One control surface serves as both ailerons and both elevator halves of a drone: four an aircraft, 240 a year. Datum in mm: the hinge axis, at the middle of the surface.
- The bay is 379 long. The flanks ahead are 15 apart at the hinge, and the trailing edge belongs 52 behind it.
- It turns on a 2 mm wire that runs the whole length and can be drawn out.
- A fixed lug, 4 wide and 3.5 in radius, holds the wire at the middle; it must also keep the surface from sliding endwise.
- A pushrod's ball end, 6 wide with an M3 bolt, sits 22 below the hinge and 18 to one side of the middle.
- Swing: 25° each way.
- The rod pushes with up to 76 N if the servo stalls at full throw.
- Light, and fit for sun and rain.

The surface should be a light, closed box with its horn built in. PA12 powder printing gives that in one piece.

The nose is a 7.5 mm radius about the hinge, so the gap to the wing stays the same at every angle. Flat flanks run from there to an edge 1.6 mm thick. Walls are 0.8 mm, and 2 mm ribs divide the length into six cells. The ribs and the solid middle carry the wire in holes of 2.3. A 5 mm hole through every rib lets the loose powder out.

At 375 mm it has 2 mm of room at each end. The middle slot is 4.6 wide, so the lug stops it after 0.3 mm either way and the ends never rub.

The horn is a fork with 2 mm cheeks on both sides of the ball. The bolt is then loaded in double shear, and each cheek stands on a rib of its own, not on the thin wall.

With the 5 mm holes open at both ends, water could gather in the cells and weigh the surface down behind its hinge. Once the powder is out, a 5 mm plug is therefore glued flush into each end rib. Water can still creep in along the wire, which has 0.3 mm of play in its holes, so every space between two ribs has two 4 mm drains in its underside, one just behind the hinge and one near the trailing edge.

Bare PA12 grows brittle in sunlight, and the walls are thin, so the plugged surface gets a UV-resistant white paint outside. The drains, the holes for wire and bolt, the middle slot and the inner faces of the fork are kept clear of it, as the ball fills the fork and the lug has only 0.3 mm on each side.

The part in build123d (millimetres):

```python
"""Aileron, with a UV-resistant white paint outside."""

import math
from functools import cache
from build123d import *

TAIL_EDGE = 0.8
HINGE_R = 7.5
SURFACE_CHORD = 52
SURFACE_WALL = 0.8
AILERON_L = 375
WIRE_HOLE = 2.3
LUG_R = 3.5
LUG_SLOT = 4.6
HORN, HORN_Y, HORN_T, BALL_W = 22, 18, 2, 6
DRAIN_D, DRAIN_X = 4, (4, 45)  # just behind the hinge, and near the trailing edge


def tan(degrees):
    return math.tan(math.radians(degrees))


HERE = Pos()
ALONG_Y = Rot(-90, 0, 0)


def peg(d, start, end, *places, mode=Mode.ADD):
    """A cylinder along the z of each place."""
    with Locations(*(place * Pos(0, 0, (start + end) / 2) for place in places or [HERE])):
        Cylinder(d / 2, abs(end - start), mode=mode)


def hole(d, start, end, *places):
    peg(d, start, end, *places, mode=Mode.SUBTRACT)


def block(xs, ys, zs, r=0, place=HERE, mode=Mode.ADD):
    """A box between two x, two y and two z, its upright edges rounded by r."""
    w, h = abs(xs[1] - xs[0]), abs(ys[1] - ys[0])
    with BuildSketch(Plane(place * Pos(sum(xs) / 2, sum(ys) / 2, zs[0]))) as plan:
        RectangleRounded(w, h, r) if r else Rectangle(w, h)
    extrude(plan.sketch, zs[1] - zs[0], mode=mode)


def about(size, middle=0):
    return middle - size / 2, middle + size / 2


def circles(d, points, mode=Mode.SUBTRACT):
    with Locations(*points):
        Circle(d / 2, mode=mode)


def station(s):
    return Plane.XZ.offset(-s)


WEDGE = math.degrees(math.asin((HINGE_R - TAIL_EDGE) / SURFACE_CHORD))  # half angle of a control surface


def surface_section(depth):
    r = HINGE_R - depth
    end = SURFACE_CHORD if not depth else (r - 0.6) / math.sin(math.radians(WEDGE))
    half = r / math.cos(math.radians(WEDGE)) - end * tan(WEDGE)
    with BuildSketch() as section:
        with BuildLine():
            nose = CenterArc((0, 0), r, 90 - WEDGE, 180 + 2 * WEDGE)
            Polyline(nose @ 1, (end, -half), (end, half), nose @ 0)
        make_face()
    return section.sketch


def control_surface(length, cells):
    """Hollow, with ribs that run on the hinge wire, a slot for the middle hinge, and a forked horn on two ribs of its own."""
    pitch = (length - 2) / cells
    with BuildPart() as surface:
        extrude(Plane.XZ * surface_section(0), length / 2, both=True)
        for k in range(cells):
            extrude(station(2 - length / 2 + k * pitch) * surface_section(SURFACE_WALL), pitch - 2, dir=(0, 1, 0), mode=Mode.SUBTRACT)
        extrude(Plane.XZ * surface_section(0), LUG_SLOT / 2 + 2, both=True)
        block((-HINGE_R - 1, LUG_R + 1.5), about(LUG_SLOT), about(3 * HINGE_R), mode=Mode.SUBTRACT)
        for y in (HORN_Y - BALL_W / 2 - HORN_T, HORN_Y + BALL_W / 2):
            extrude(station(y) * surface_section(0), HORN_T, dir=(0, 1, 0))
            with BuildSketch(station(y)):
                with BuildLine():
                    eye = CenterArc((0, -HORN), 4.5, 155, 170)
                    Polyline(eye @ 1, (22, -4.2), (3, -6.6), eye @ 0)
                make_face()
                circles(3.1, [(0, -HORN)])
            extrude(amount=-HORN_T)
        hole(WIRE_HOLE, -length, length, ALONG_Y)
        hole(5, -length, length, Pos(13, 0) * ALONG_Y)  # lets the powder out; then the end ribs are plugged
        ribs = sorted([*(1 - length / 2 + k * pitch for k in range(cells + 1)), *about(BALL_W + HORN_T, HORN_Y)])
        hole(DRAIN_D, -HINGE_R - 1, 0, *(Pos(x, (a + b) / 2) for a, b in zip(ribs, ribs[1:]) for x in DRAIN_X))  # drains, through the underside only
    return surface.part


@cache
def make_aileron():
    """The elevator halves have the same shape."""
    return control_surface(AILERON_L, 6)


result = make_aileron()
```
